- Presents a meter and a signal lamp at the front of a switchgear drawer. It stays on the drawer when the door swings open, so no wires cross the hinge.
- Datum: the door's outer face, at the centre of its window. The window is 183 x 118 with corners of 2, in sheet 1.5 thick.
- The part may stand up to 5 proud of the door and must not touch the window.
- It is fixed to an upright steel sheet 70 behind the datum. That sheet is 214 wide and reaches 60 above the centre, with holes of 3.3 at 99 either side on the centre line. It closes the part's back.
- Meter: 72 x 72, cutout 68 square. Lamp: 22 mm hole.
- Indoors, near 400 V wiring, so it must not feed a fire.
- 5,600 a year.

Since the panel stays behind while the door moves, it becomes a box 72 deep that looks through the window and stands 2 proud. Its front is 180 x 115, which leaves about 1.5 all round. The sides widen rearward by 1 degree, which is also the mould's draft.

Flame-retardant ABS moulds to a clean visible face. The box's walls are 2.5, and the rim round its front is thicker. The back is open, since the steel sheet closes it, and so the core pulls straight out.

Two ears, 3 thick, reach 212 across and take tapping screws into the sheet. The instruments' face lies 6 behind the front rim. It has a 68.3 square opening and a 22.5 hole, side by side. Raised arches above and below are hollowed from behind, so the wall stays even and does not sink.

The part in CadQuery (millimetres):

```python
"""Instrument panel. A box on the drawer that looks through the door; its open back is z = 0, and the door's outer face is z = 70.
PANEL_FRONT and PANEL_BACK count rearward from a plane 25 behind the door's outer face."""

import math
import cadquery as cq

SMALL_CLEAR = 4.5
DRAFT = 1
SKIN, ROOT = 2.5, 0.8  # the usual wall, and the radius in its inside corners
EAR = 3  # thickness under a screw's head
PANEL = (180, 115)
PANEL_FRONT, PANEL_BACK, PANEL_EAR, PANEL_OVER_EARS = -27, 45, 99, 212
PANEL_RIM, PANEL_RECESS, PANEL_RIM_DRAFT, PANEL_EAR_WIDE = 3.5, 6, 10, 20
BROW_INSET, BROW_END, BROW_MIDDLE, BROW_HIGH = 3, 5, 13, 1.5
METER_CUTOUT, METER_X, LAMP_HOLE, LAMP_X = 68.3, 31, 22.5, -52  # openings for a 72 x 72 meter and a 22 mm lamp
SIDES = (-1, 1)


def centred(wide, high, radius):
    return cq.Sketch().rect(wide, high).vertices().fillet(radius)


def brows(start, wall=0):
    """The raised arches over and under the instruments; with a wall, the hollows behind them."""
    x, rim = PANEL[0] / 2 - BROW_INSET - wall, PANEL[1] / 2 - BROW_INSET
    brow = (
        cq.Workplane("XY", origin=(0, 0, start))
        .moveTo(-x, rim - BROW_END + wall)
        .lineTo(-x, rim - wall / 2)
        .lineTo(x, rim - wall / 2)
        .lineTo(x, rim - BROW_END + wall)
        .threePointArc((0, rim - BROW_MIDDLE + wall), (-x, rim - BROW_END + wall))
        .close()
        .extrude(BROW_HIGH)
    )
    return brow.union(brow.mirror("XZ"))


deep = PANEL_BACK - PANEL_FRONT
spread = 2 * deep * math.tan(math.radians(DRAFT))
wide, high, face = PANEL[0] + spread, PANEL[1] + spread, deep - PANEL_RECESS

body = cq.Workplane("XY").placeSketch(centred(wide, high, 4)).extrude(deep, taper=DRAFT)
ears = cq.Workplane("XY").placeSketch(centred(PANEL_OVER_EARS, PANEL_EAR_WIDE, 3)).extrude(EAR, taper=DRAFT)
core = (
    cq.Workplane("XY")
    .placeSketch(centred(wide - 2 * SKIN, high - 2 * SKIN, SKIN))
    .extrude(face - SKIN, taper=DRAFT)
    .faces(">Z")
    .edges()
    .fillet(ROOT)
)
recess = (
    cq.Workplane(cq.Plane(origin=(0, 0, deep), xDir=(1, 0, 0), normal=(0, 0, -1)))
    .placeSketch(centred(PANEL[0] - 2 * PANEL_RIM, PANEL[1] - 2 * PANEL_RIM, 2))
    .extrude(PANEL_RECESS, taper=PANEL_RIM_DRAFT)
)

panel = (
    body.union(ears)
    .cut(core)
    .cut(recess)
    .union(brows(face))
    .cut(brows(face - SKIN, SKIN))
)

meter = cq.Workplane("XY").center(METER_X, 0).rect(METER_CUTOUT, METER_CUTOUT).extrude(deep)
lamp = cq.Workplane("XY").center(LAMP_X, 0).circle(LAMP_HOLE / 2).extrude(deep)
screws = (
    cq.Workplane("XY")
    .pushPoints([(side * PANEL_EAR, 0) for side in SIDES])
    .circle(SMALL_CLEAR / 2)
    .extrude(EAR)
)

result = panel.cut(meter).cut(lamp).cut(screws)
```
